- Fixed axle of a driven wheel, with the wheel's reducer inside it.
- Datum: the wheel's middle plane, positive towards the motor.
- Two ball bearings, 100 mm bore and 20 mm wide, at −32 to −12 and 12 to 32. They must be held lengthwise. Two loose sleeves, 24 mm long, stand between them: one between the inner rings, one between the outer.
- A shaft seal with a 110 mm lip runs at about 39.
- The hub's end turns at 46.
- Support plate: face at 64, 100 mm bore, six holes for M10 on a 124 mm circle, screws from the motor side.
- Reducer: round body 80 mm across, front face at −28, 60 mm pilot, four M6 threads on a 70 mm circle. It goes in from the motor side; its shaft points to the negative side.
- Loads: 4.6 kN on the wheel, 2 kN sideways at the tyre's 100 mm radius, 200 N m of torque reaction.
- Yearly: 80.

The reducer sets the size. Its 80 mm body needs an 82 mm bore, and the bearings' 100 mm bore leaves a 9 mm wall. Bending is slight: 4.6 kN × 64 mm plus 2 kN × 100 mm is about 0.5 kN m, or 9 MPa.

It is turned from hollow C45 bar, with both bearing seats and the reducer's pilot in one chucking, so the shaft runs true with the wheel. A 12 mm end wall carries the pilot and four clearance holes for the reducer's screws.

The 110 mm land for the seal doubles as the shoulder for one bearing. A circlip groove beyond −32 holds the other, and the inner sleeve keeps the two apart.

The 146 mm flange is 14 mm thick and starts at 50, 4 mm clear of the hub. It has six M10 threads, and an 8 mm spigot centres it in the plate.

The model, in FreeCAD:

```python
"""Spindle."""

import math
import FreeCAD as App
import Part
from FreeCAD import Vector

CLEARANCE = {3: 3.4, 4: 4.5, 5: 5.5, 6: 6.6, 8: 9, 10: 11, 12: 13.5, 16: 17.5}
BEARING, BEARING_GAP, SEAL = (100, 140, 20), 24, (110, 130, 12)
BEARING_END = BEARING_GAP / 2 + BEARING[2]
SPINDLE_END, SPINDLE_WALL, SPINDLE_BORE = -40, 12, 82
SPINDLE_FLANGE, SPINDLE_PCD, SPINDLE_SPIGOT = (146, 14), 124, 8
CHEEK_Y = 64
TRACTION = dict(pilot=60, pcd=70)


def polar(radius, angle):
    return radius * math.cos(math.radians(angle)), radius * math.sin(math.radians(angle))


def bolt_circle(pcd, count, z=0, start=None):
    """Points on a pitch circle; the first lies half a step from +X."""
    start = 180 / count if start is None else start
    return [Vector(*polar(pcd / 2, start + 360 * k / count), z) for k in range(count)]


def holes(points, d, depth):
    return [Part.makeCylinder(d / 2, depth, point) for point in points]


def turned(profile):
    """Revolves points (radius, z) about Z."""
    points = [Vector(r, 0, z) for r, z in profile]
    face = Part.Face(Part.makePolygon(points + points[:1]))
    return Part.makeSolid(face.revolve(Vector(0, 0, 0), Vector(0, 0, 1), 360))


def groove(size):
    d, z0, z1 = size
    return turned([(d / 2, z0), (d / 2 + 5, z0), (d / 2 + 5, z1), (d / 2, z1)])


SEAT_R, SPIGOT_R = BEARING[0] / 2 - 0.005, BEARING[0] / 2 - 0.02
REDUCER_FACE, FLANGE_FACE = SPINDLE_END + SPINDLE_WALL, CHEEK_Y - SPINDLE_FLANGE[1]
SPINDLE_OUTSIDE = [(SEAT_R - 1, SPINDLE_END), (SEAT_R, SPINDLE_END + 2), (SEAT_R, BEARING_END), (SEAL[0] / 2 - 0.5, BEARING_END), (SEAL[0] / 2, BEARING_END + 1.5),
                   (SEAL[0] / 2, FLANGE_FACE), (SPINDLE_FLANGE[0] / 2, FLANGE_FACE), (SPINDLE_FLANGE[0] / 2, CHEEK_Y), (SPIGOT_R, CHEEK_Y),
                   (SPIGOT_R, CHEEK_Y + SPINDLE_SPIGOT - 1), (SPIGOT_R - 1, CHEEK_Y + SPINDLE_SPIGOT)]
SPINDLE_INSIDE = [(SPINDLE_BORE / 2 + 1, CHEEK_Y + SPINDLE_SPIGOT), (SPINDLE_BORE / 2, CHEEK_Y + SPINDLE_SPIGOT - 1), (SPINDLE_BORE / 2, REDUCER_FACE),
                  (TRACTION["pilot"] / 2, REDUCER_FACE), (TRACTION["pilot"] / 2, SPINDLE_END)]
SPINDLE_GROOVE = (96.5, -BEARING_END - 3.15, -BEARING_END)  # DIN 471, 100 x 3

spindle = turned(SPINDLE_OUTSIDE + SPINDLE_INSIDE)
spindle = spindle.cut(groove(SPINDLE_GROOVE))
spindle = spindle.cut(holes(bolt_circle(SPINDLE_PCD, 6, FLANGE_FACE, 0), 10, SPINDLE_FLANGE[1]))
spindle = spindle.cut(holes(bolt_circle(TRACTION["pcd"], 4, SPINDLE_END), CLEARANCE[6], SPINDLE_WALL))

result = spindle
Part.show(result)
```
